The robot charges through contacts on one flank. This panel closes that flank and carries the contact plate. Datum: floor on the centre line; x outward, y rearward, z up.

- M5 screws from outside into steel tabs at z 190, with faces at x 204 (y −278), 268 (y −70) and 262 (y 205), and into a shelf lip at x 262, z 426, y −90 and 185
- Contact plate: 104 long, 220 high, corners R14, centred at y 70, z 292, with its back at x 285
- Two M6 contact studs at y 70, z 278 and 299 clamp plate and panel together from behind
- Lower edge at z 171; rear edge at y 245; the upper edge climbs from the front corner through y −20, z 570 to y 245, z 655
- Surface flush with its neighbours: x 295 at z 171, 281 at z 560
- Knocks, splashes; 3,000 a year

Tabs, studs and contact plate all point sideways, so the panel is an ABS moulding drawn along x. Walls are 3.6 mm, for knocks.

The steel lies well inside the curved surface, most of all at the front tab. Each screw therefore sits at the bottom of a tapered well, 12 mm across at its floor, with 3 mm of plastic under the head. The front well is about 35 mm deep. Holes are 6.6 mm for M5, because a moulding this long scatters more than a close hole allows.

The contact plate drops into a recess with its floor at x 285 and 1 mm of play round it. The floor keeps the 3.6 mm wall, and the two studs pass through 6.6 mm holes, so their nuts clamp both pieces.

ABS cracks from sharp inside corners when knocked, so those of wells and recess have radii: 2 mm behind the panel, where wells and recess join the wall, and 1 mm round their floors, where screw heads and contact plate leave no room for more.

Half of each 0.6 mm seam is taken off the upper and rear edges.

On its own, the upper edge bends inward under a push, out of flush, as it rises up to 229 mm above the top screws (655 − 426). The designer of the cover above it, from y −20 to 245, is therefore asked for a lip 2.5 mm thick that reaches 10 mm down behind this edge, 0.5 mm clear of it. This panel goes on after that cover, and its inside is plain there, so the lip has room. Forward of y −20 nothing backs the edge, which stands up to 144 mm above the screws there (570 − 426) and still gives under a push.

The model, in CadQuery:

```python
"""Dock side cover."""

import math
import cadquery as cq

FAR = 600
CLEARANCE = 6.6
WIDEST_Y = 20
HEAD_TILT = 22
HULL = [(100, 0, 296, -382, 335, 2.9, 4.5), (250, 1, 293, -376, 335, 2.85, 4.5), (400, 4, 288, -368, 333, 2.75, 4.4), (560, 10, 281, -354, 326, 2.6, 4.2),
        (720, 16, 267, -333, 313, 2.35, 3.7), (873, HEAD_TILT, 247, -300, 295, 2.15, 3), (950, 25, 235, -280, 284, 2.1, 2.7)]
SHELL_WALL = 3.6
GAP = 0.6
SLOT_HIGH = 171
FRONT_SEAM_Y, REAR_SEAM_Y = -20, 245
SIDE_SEAM = [(-297, SLOT_HIGH), (-262, 290, 700), (-195, 420, 500), (-110, 520, 300), (FRONT_SEAM_Y, 570), (110, 628, 500), (REAR_SEAM_Y, 655)]  # (y, z, radius)
DOCK_X, DOCK_Y, DOCK_Z = 285, 70, 292
DOCK = (104, 220, 14)  # width, height, corner radius
CONTACT_Z = (278, 299)
DOCK_FACE = 301
SHELF_HALF = 262
SHELF_SCREW_Z = 426
TAB_Z = 190
COVER_TABS = [(204, -278), (268, -70), (262, 205)]  # (outer face x, y)


def oval(half, front, rear, mid, n_front, n_rear, inset=0):
    """Points round a full oval, moved in by inset."""
    points = []
    for k in range(48):
        t = math.radians(90 + 7.5 * k)
        c, s = math.cos(t), math.sin(t)
        n, reach = (n_rear, rear - mid) if s > 0 else (n_front, mid - front)
        r = (abs(c) ** n + abs(s) ** n) ** (-1 / n)
        normal = cq.Vector(math.copysign(abs(c) ** (n - 1), c) / half, math.copysign(abs(s) ** (n - 1), s) / reach, 0).normalized()
        points.append(cq.Vector(half * r * c, mid + reach * r * s, 0) - normal * inset)
    return points


def tilted_ring(points, z, tilt):
    slope = math.tan(math.radians(tilt))
    ring = [cq.Vector(p.x, p.y, z + p.y * slope) for p in points]
    return cq.Wire.assembleEdges([cq.Edge.makeSpline(ring, periodic=True, parameters=list(range(len(ring) + 1)))])


WELL_D = 12
WELL_WALL = 2.5
WELL_FLOOR = 3
WELL_REACH = 70
WELL_DRAFT = 1.5
INSIDE_R = 2  # behind the panel, where wells and recess join the wall
FLOOR_R = 1  # round the floors of wells and recess
# Where the well floors rest on the tabs and the shelf
SIDE_COVER_SEATS = [*((x, y, TAB_Z) for x, y in COVER_TABS), *((SHELF_HALF, y, SHELF_SCREW_Z) for y in (-90, 185))]


def hull(inset=0):
    """The body's skin, or a surface that far inside it."""
    rings = [tilted_ring(oval(half, front, rear, WIDEST_Y, n, m, inset), z, tilt) for z, tilt, half, front, rear, n, m in HULL]
    return cq.Workplane(obj=cq.Solid.makeLoft(rings))


def drafted_peg(x, y, z, d, length):
    """A round body along +x, d across at its start, widening by the draft."""
    grown = d / 2 + length * math.tan(math.radians(WELL_DRAFT))
    return cq.Workplane(obj=cq.Solid.makeCone(d / 2, grown, length, cq.Vector(x, y, z), cq.Vector(1, 0, 0)))


def behind_side_seam(gap):
    """All that lies behind and below the seam which climbs the side."""
    corners = [(-300, 0), (FAR, 0), (FAR, 655), *((c[0], c[1]) for c in reversed(SIDE_SEAM))]
    body = cq.Workplane("YZ").polyline(corners).close().offset2D(-gap).extrude(FAR, both=True)
    for y, z, *radius in SIDE_SEAM:
        if radius:
            body = body.edges(cq.selectors.NearestToPointSelector((0, y, z))).fillet(radius[0] - gap)
    return body


def dock_seat(wall):
    width, height, radius = DOCK

    def level(grow):
        return cq.Sketch().rect(width + 2 * grow, height + 2 * grow).vertices().fillet(radius + grow)

    return (
        cq.Workplane("YZ", origin=(DOCK_X - wall, DOCK_Y, DOCK_Z))
        .placeSketch(level(1 + wall), level(2.5 + wall).moved(cq.Location(cq.Vector(0, 0, 20 + wall))))
        .loft(ruled=True)
    )


# Outer form
bounds = cq.Workplane("XY").box(FAR, FAR, FAR, centered=False).translate((0, REAR_SEAM_Y - GAP / 2 - FAR, SLOT_HIGH))
outer = hull().intersect(behind_side_seam(GAP / 2).intersect(bounds))

# Screw wells; their holes are a size wide, for the moulding's scatter
for x, y, z in SIDE_COVER_SEATS:
    well = drafted_peg(x + WELL_FLOOR, y, z, WELL_D, WELL_REACH).edges("<X").fillet(FLOOR_R)
    bore = cq.Workplane("YZ", origin=(x - 1, y, z)).circle(CLEARANCE / 2).extrude(WELL_FLOOR + 2)
    outer = outer.cut(well).cut(bore)

# Dock recess and its contact holes
contact_holes = (
    cq.Workplane("YZ", origin=(DOCK_FACE - 25, DOCK_Y, 0))
    .pushPoints([(0, z) for z in CONTACT_Z])
    .circle(CLEARANCE / 2)
    .extrude(25.5)
)
outer = outer.cut(dock_seat(0).edges("<X").fillet(FLOOR_R)).cut(contact_holes)

# Room inside the wall, less the backs of the wells and the recess
room = hull(SHELL_WALL)
for x, y, z in SIDE_COVER_SEATS:
    room = room.cut(drafted_peg(x, y, z, WELL_D + 2 * WELL_WALL, WELL_FLOOR + WELL_REACH))
# Where the wells meet the wall
room = room.edges().filter(lambda e: e.geomType() not in ("LINE", "CIRCLE") and e.Center().x > 200).fillet(INSIDE_R)

room = room.cut(dock_seat(SHELL_WALL))
# Where the recess meets the wall: the long edges above its floor
room = (
    room.edges()
    .filter(
        lambda e: e.Center().x > DOCK_X - SHELL_WALL + 0.5
        and abs(e.Center().y - DOCK_Y) < 60
        and abs(e.Center().z - DOCK_Z) < 120
        and e.Length() > 15
    )
    .fillet(INSIDE_R)
)

result = outer.cut(room)
```
